- Moving iron of a relay. It rocks 2.7° on the front upper edge of a steel yoke, which is the datum line; heights are measured from it.
- Yoke: edge 12 mm wide, 1.5 mm thick downward. Beyond both ends of the edge, horns stand 1.5 mm forward.
- Magnet pole: 7.5 mm across, centre 10.3 mm below, face 0.05 mm behind the closed armature's plane. The iron must not touch it over the full face, or it sticks.
- Flux to carry: 12 µWb at pull-in.
- A plastic carrier is fixed to the front by two 1.5 mm studs, 5.6 mm below and 4.4 mm either side of the middle. Its hoods hang on top of the yoke's horns and hold the iron at its height.
- A return spring pulls rearward with 4 N, 2.2 mm above the line. Its hook is 0.4 mm wire with a 2.1 mm eye.
- 1,000,000 a year.

One flat stamping does all of this. Steel DC01, annealed after blanking and zinc plated, conducts the flux and keeps little magnetism. At 1.2 mm thick, the narrowest flux section is 11.8 × 1.2 = 14.2 mm², so 12 µWb makes about 0.85 T.

The plate is 15 mm wide in the middle. Near the rocking line it narrows to 11.8 mm and fits between the horns with 0.1 mm on each side, which locates it sideways. The shoulders stay 0.3 mm below the horns.

Its lower end, also 11.8 mm wide, reaches just below the pole, so the plate covers all of it. Opposite the pole's centre a pip is coined, 1.6 mm across and 0.05 mm high, which keeps the faces apart.

Two 1.6 mm holes take the carrier's studs. On top, a post 1.6 mm wide has a 1.2 mm neck at the spring's height. The post's diagonal is 2.0 mm, so the 2.1 mm eye drops over it and settles in the neck.

The part in CadQuery (millimetres):

```python
"""Armature."""

import cadquery as cq

PLAY = 0.1
SIDES = (-1, 1)
AXIS_Z = 23.7
YOKE_T = 1.5
PIVOT_Z = 34
WAIST_W = 12
POST_W, POST_NECK, POST_Z = 1.9, 1.2, 37.4
ARMATURE_POST_W = 1.6  # the spring's eye drops over it
ARMATURE_T, ARMATURE_W, ARMATURE_Z, STEP_Z = 1.2, 15, (19.7, 34.4), 24.2
PIP_D, RESIDUAL = 1.6, 0.05  # a coined pip keeps the armature off the pole face, so that it drops out
SPRING_Z = 36.2
STAKE_D = 1.5
STAKE_Y = 4.4
STAKE_Z = 28.4


def mirrored(half):
    """The corners (u, v, radius) of a symmetric outline, from its right half."""
    return half + [(-u, v, r) for u, v, r in reversed(half)]


def profile(corners, thickness):
    """A plate on the YZ plane from corners (u, v, radius)."""
    plate = cq.Workplane("YZ").polyline([corner[:2] for corner in corners]).close().extrude(thickness)
    for u, v, radius in corners:
        if radius:
            plate = plate.edges(cq.selectors.NearestToPointSelector((thickness / 2, u, v))).fillet(radius)
    return plate


def spring_post(shift, width=POST_W):
    """Right half of a post with a neck for the spring's hook; heights are z + shift."""
    neck = SPRING_Z + shift
    return [(width / 2, neck - 0.6, 0), (POST_NECK / 2, neck - 0.2, 0), (POST_NECK / 2, neck + 0.2, 0),
            (width / 2, neck + 0.5, 0), (width / 2, POST_Z + shift, 0.6)]


NECK_Y, NOTCH_Z = WAIST_W / 2 - PLAY, PIVOT_Z - YOKE_T - 3 * PLAY
ARMATURE_EDGE = [(NECK_Y, ARMATURE_Z[0], 1.5), (NECK_Y, STEP_Z, 0.6), (ARMATURE_W / 2, STEP_Z, 0.6), (ARMATURE_W / 2, NOTCH_Z, 0.4),
                 (NECK_Y, NOTCH_Z, 0), (NECK_Y, ARMATURE_Z[1], 0.6), (ARMATURE_POST_W / 2, ARMATURE_Z[1], 0.6),
                 *spring_post(0, ARMATURE_POST_W)]
ARMATURE_OUTLINE = mirrored([(y, z - PIVOT_Z, radius) for y, z, radius in ARMATURE_EDGE])
ARMATURE_HOLES = [(side * STAKE_Y, STAKE_Z - PIVOT_Z) for side in SIDES]

holes = cq.Workplane("YZ").pushPoints(ARMATURE_HOLES).circle((STAKE_D + PLAY) / 2).extrude(ARMATURE_T)
pip = cq.Workplane("YZ").center(0, AXIS_Z - PIVOT_Z).circle(PIP_D / 2).extrude(-RESIDUAL)

armature = (
    profile(ARMATURE_OUTLINE, ARMATURE_T)
    .cut(holes)
    .union(pip)
    .cut(pip.translate((ARMATURE_T, 0, 0)))
)

result = armature
```
